- Joins a traction motor to the gearbox below it, with their shafts in line.
- Datum: the top face of the gearbox's neck (z = 0, upward), on the common axis.
- Neck: 114.96 mm outside, with four M8 threads on a 90 mm circle. A sensor ring surrounds it up to z = -5.
- Gearbox input: a keyed 20 mm bore that ends at z = -44. Its hub is 38 mm outside and stays below the neck's top.
- Motor: 200 mm flange with four 9 mm holes on a 180 mm circle. Its spigot is 110 mm in diameter and 3.5 long, and its shaft reaches 60 mm below the flange.
- Load: 20 kg of motor and brake on top, and 16 N m of brake torque.
- A steering motor stands 120 mm from the axis.
- The unit turns by 90° each way. 300 a year.

The shaft is 60 mm long and the bore ends 44 mm down, so the motor's flange must sit at least 16 mm above the neck. I put it at 18, which leaves 2 mm under the shaft.

Both neighbours are round, so the adapter is a turned disc, 200 mm across and 22 thick. A 115.04 mm recess centres it on the neck. The recess is 4 mm deep, which keeps it 1 mm clear of the sensor ring. A 110.04 mm recess on top takes the motor's spigot. Between them a 60 mm bore passes the shaft.

The two bolt circles differ enough to work in turn. Four countersunk M8 screws go down into the neck first, and their heads end flush below the spigot. Four M8 threads near the rim then take the motor.

Sixteen newton metres load each neck screw with under 100 N, so aluminium is ample. It weighs a third of steel and cuts fast.

The model, in build123d:

```python
"""Motor adapter. Here z = 0 is its underside, 4 mm below the top face of the gearbox's neck."""

import math
from build123d import *

NECK_D = 115
NECK_PCD = 90
ADAPTER_D = 200
ADAPTER_T = 22
PILOT_DEEP = 4
MOTOR_SPIGOT = 110
MOTOR_PCD = 180
COARSE = {3: 0.5, 4: 0.7, 5: 0.8, 6: 1, 8: 1.25, 10: 1.5, 12: 1.75, 16: 2, 20: 2.5}
Z = Vector(0, 0, 1)
CUT = Mode.SUBTRACT


def aim(point, way, across=None):
    """A place at point whose z axis looks along way."""
    return Location(Plane(origin=point, z_dir=way, x_dir=across))


def circle(diameter, angles):
    return [(diameter / 2 * math.cos(math.radians(a)), diameter / 2 * math.sin(math.radians(a))) for a in angles]


def rounds(z, *steps, bore=False, edge=0.5):
    """A turned line of (diameter, z) from steps (diameter, z where it ends); open corners are chamfered, shallow grooves stay sharp."""
    line, way = [], -1 if bore else 1
    for k, (d, end) in enumerate(steps):
        before, after = (not 0 <= j < len(steps) or way * (d - steps[j][0]) >= 3.9 for j in (k - 1, k + 1))
        line += [(d - 2 * way * edge, z), (d, z + edge)] if before and d else [(d, z)]
        line += [(d, end - edge), (d - 2 * way * edge, end)] if after and d else [(d, end)]
        z = end
    return line


def turned(outside, inside=None, place=Location(), mode=Mode.ADD):
    """Revolves the section between two turned lines about the z axis of place."""
    inside = inside or [(0, outside[0][1]), (0, outside[-1][1])]
    line = [*outside, *reversed(inside)]
    line = [p for k, p in enumerate(line) if p[0] or line[k - 1][0] or line[(k + 1) % len(line)][0]]
    while line[-1][0] == 0 and line[0][0] == 0 and line[-2][0] == 0:
        line.pop()
    section = Face(Wire.make_polygon([(d / 2, 0, z) for d, z in line]))
    revolve(place * section, Axis(place.position, Plane(place).z_dir), mode=mode)


def tapped(at, along, d, deep, through=True, pitch=None):
    """A tapped hole: deep is the wall if it goes through, else the thread's length."""
    p = pitch or COARSE[d]
    hole = dict(at=tuple(at), along=tuple(along), d=round(d - p, 2), tap=d, pitch=p)
    return hole | (dict(depth=deep + 3 * p + 0.3 * d, tap_depth=deep + 2 * p) if through else dict(depth=deep + 3 * p, tap_depth=deep))


def drilled(at, along, d, deep, **more):
    return dict(at=tuple(at), along=tuple(along), d=d, depth=deep, **more)


def cut_holes(holes):
    """Drilled, reamed, tapped and countersunk holes, each with its drill point."""
    for h in holes:
        line = [(h.get("ream", h["d"]), -1), (h.get("ream", h["d"]), h["depth"]), (0, h["depth"] + 0.3 * h["d"])]
        if "tap" in h:
            line[:1] = [(h["tap"], -1), (h["tap"], h["tap_depth"]), (h["d"], h["tap_depth"])]
        if "countersink" in h:
            line[:1] = [(h["countersink"], -1), (h["countersink"], 0), (h["d"], (h["countersink"] - h["d"]) / 2)]
        turned(line, [(0, -1)], aim(h["at"], h["along"]), mode=CUT)


PILOT_PLAY = 0.04
NECK_SCREWS, MOTOR_SCREWS = circle(NECK_PCD, (45, 135, 225, 315)), circle(MOTOR_PCD, (45, 135, 225, 315))
ADAPTER_LINES = rounds(0, (ADAPTER_D, ADAPTER_T), edge=1), rounds(0, (NECK_D + PILOT_PLAY, PILOT_DEEP), (60, ADAPTER_T - PILOT_DEEP),
        (MOTOR_SPIGOT + PILOT_PLAY, ADAPTER_T), bore=True)
ADAPTER_HOLES = [drilled((x, y, ADAPTER_T - PILOT_DEEP), -Z, 9, ADAPTER_T, countersink=18) for x, y in NECK_SCREWS] + [tapped((x, y, ADAPTER_T), -Z, 8, ADAPTER_T) for x,
        y in MOTOR_SCREWS]

with BuildPart() as adapter:
    turned(*ADAPTER_LINES)
    cut_holes(ADAPTER_HOLES)

result = adapter.part
```
